- Guides the upright spindle of a mower's steered front wheel, below a sealed plastic frame. One design for left and right.
- Datum: the spindle's axis, z up from the ground.
- Frame: floor from z 144 to 147.5 with a 32.7 mm hole; three M4 screws from above, with bonded seals under their heads, on radius 29, 120° apart, one of them straight outward. No water may pass.
- Spindle: 20 mm, in two plain bushes 23 outside. The lower is 16.5 long, with a flange 30 × 1.5 resting at z 131; the upper is 15 long. Seal above them: 20 × 26 × 4.
- A gear comes down to z 176 when the wheel hangs, and must rest there.
- A plate at z 173 has a 31.4 mm hole round the housing.
- Another screw, head 7 across, passes up at radius 30, 30° to one side of the outward direction.
- The wheel's arm turns with the spindle: its top is at z 123, and from 39.5 mm off the axis it rises to z 128.
- Load: 250 N upward, 54 N sideways at the ground.

The bushes need a stiff, true bore and the flange a tight face, so this is a die casting in A380 whose seats are turned afterwards.

A tube, 31 mm outside at its top, rises through the frame and the plate to z 176, where its end is the gear's stop. The bushes sit at the ends of one 23 mm bore, 25.5 mm between centres. The 54 N at the ground then loads the lower one with 54 × 164 / 25.5 = 347 N, or 347 / (20 × 15) = 1.2 MPa. The seal has a 26 mm seat above them, which leaves 2.5 mm of wall.

The flange is 71 mm across and lies under the frame. It has three threaded bosses and a groove for a 42 × 2 O-ring, inside the screws. A skirt hangs 6 mm below the lower bush's seat and shields it from spray.

The extra screw has two holes, one 30° to each side, so the same casting fits left and right.

The part in CadQuery (millimetres):

```python
"""Swivel housing."""

import math
import cadquery as cq

SLIM_DRAFT = 0.6  # ribs, pins and deep cores
SWIVEL_RING = 42
RING_DEPTH = 1.5
FRAME_Z = (144, 188)
TIP_SCREW_R = 30
TIP_TURN = -30
TIP_WELL = 7.5
SPINDLE_D = 20
SWIVEL_R, SWIVEL_Z, SWIVEL_SCREW_R, SWIVEL_MOUTH, SWIVEL_TUBE = 35.5, (125, 176), 29, 131, 31
SWIVEL_BUSH = (SPINDLE_D, 23, 16.5, 30, 1.5)
SWIVEL_SEAL = (26, 4)


def polar(r, angle):
    return r * math.cos(math.radians(angle)), r * math.sin(math.radians(angle))


def ring_of(r, count, start=0):
    return [polar(r, start + 360 * k / count) for k in range(count)]


def slope(angle):
    return math.tan(math.radians(angle))


def spun(corners):
    """A section (r, z) turned about z."""
    return cq.Workplane("XZ").polyline(corners).close().revolve(360, (0, 0, 0), (0, 1, 0))


def peg(d, xy, root, tip, draft):
    """A round boss or hole of diameter d at its tip, which widens by the draft toward its root."""
    length = abs(tip - root)
    return cq.Workplane(obj=cq.Solid.makeCone(
        d / 2 + length * slope(draft), d / 2, length,
        cq.Vector(xy[0], xy[1], root), cq.Vector(0, 0, math.copysign(1, tip - root)),
    ))


def ring_groove(bore, face, way):
    """For an O-ring of that bore, sunk from a face along way."""
    r, floor = bore / 2, face + way * RING_DEPTH
    return spun([(r - 0.1, face), (r + 2.9, face), (r + 2.8, floor), (r, floor)])


TIP_PASSES = [polar(TIP_SCREW_R, way * TIP_TURN) for way in (1, -1)]  # about the swivel, whose housing and plate fit either side
SWIVEL_SEAL_Z = SWIVEL_Z[1] - SWIVEL_SEAL[1] - 0.5

(low, high), face, mouth, seat, r = SWIVEL_Z, FRAME_Z[0], SWIVEL_MOUTH, SWIVEL_SEAL_Z, SWIVEL_TUBE / 2
places, bore, seal = ring_of(SWIVEL_SCREW_R, 3), SWIVEL_BUSH[1] / 2, SWIVEL_SEAL[0] / 2

# tube, flange and skirt, with the two corners under the flange rounded
housing = (
    spun([
        (0, mouth), (r - 0.3, mouth), (r + 0.3, face - 3.5), (SWIVEL_R - 3.3, face - 3.5),
        (SWIVEL_R - 2.4, low), (SWIVEL_R, low), (SWIVEL_R - 0.5, face),
        (r + 0.7, face), (r, high), (0, high),
    ])
    .edges(cq.selectors.BoxSelector((-40, -40, face - 3.6), (40, 40, face - 3.4)))
    .fillet(1.5)
)

# screw bosses
for xy in places:
    housing = housing.union(peg(9, xy, face - 1, face - 9, 3))

# grip ribs, 1.7 long and 5 thick at their tips
grow = 6 * slope(SLIM_DRAFT)
ribs = (
    cq.Workplane("XY", origin=(0, 0, low))
    .polarArray(SWIVEL_R - 0.15, 0, 360, 12)
    .rect(1.7 + 2 * grow, 5 + 2 * grow)
    .extrude(6, taper=SLIM_DRAFT)
)
housing = housing.union(ribs)

# O-ring groove and wells for the tip screws
housing = housing.cut(ring_groove(SWIVEL_RING, face, -1))
for xy in TIP_PASSES:
    housing = housing.cut(peg(TIP_WELL, xy, low, face, 1.3))

# bore for the bush and seal
housing = housing.cut(spun([
    (0, mouth), (bore + 0.5, mouth), (bore, mouth + 0.5), (bore, seat - 0.4), (bore + 0.4, seat),
    (seal, seat), (seal, high - 0.4), (seal + 0.4, high), (0, high),
]))

# screw holes
screws = cq.Workplane("XY", origin=(0, 0, face)).pushPoints(places).circle(4 / 2).extrude(-10)
housing = housing.cut(screws)

result = housing
```
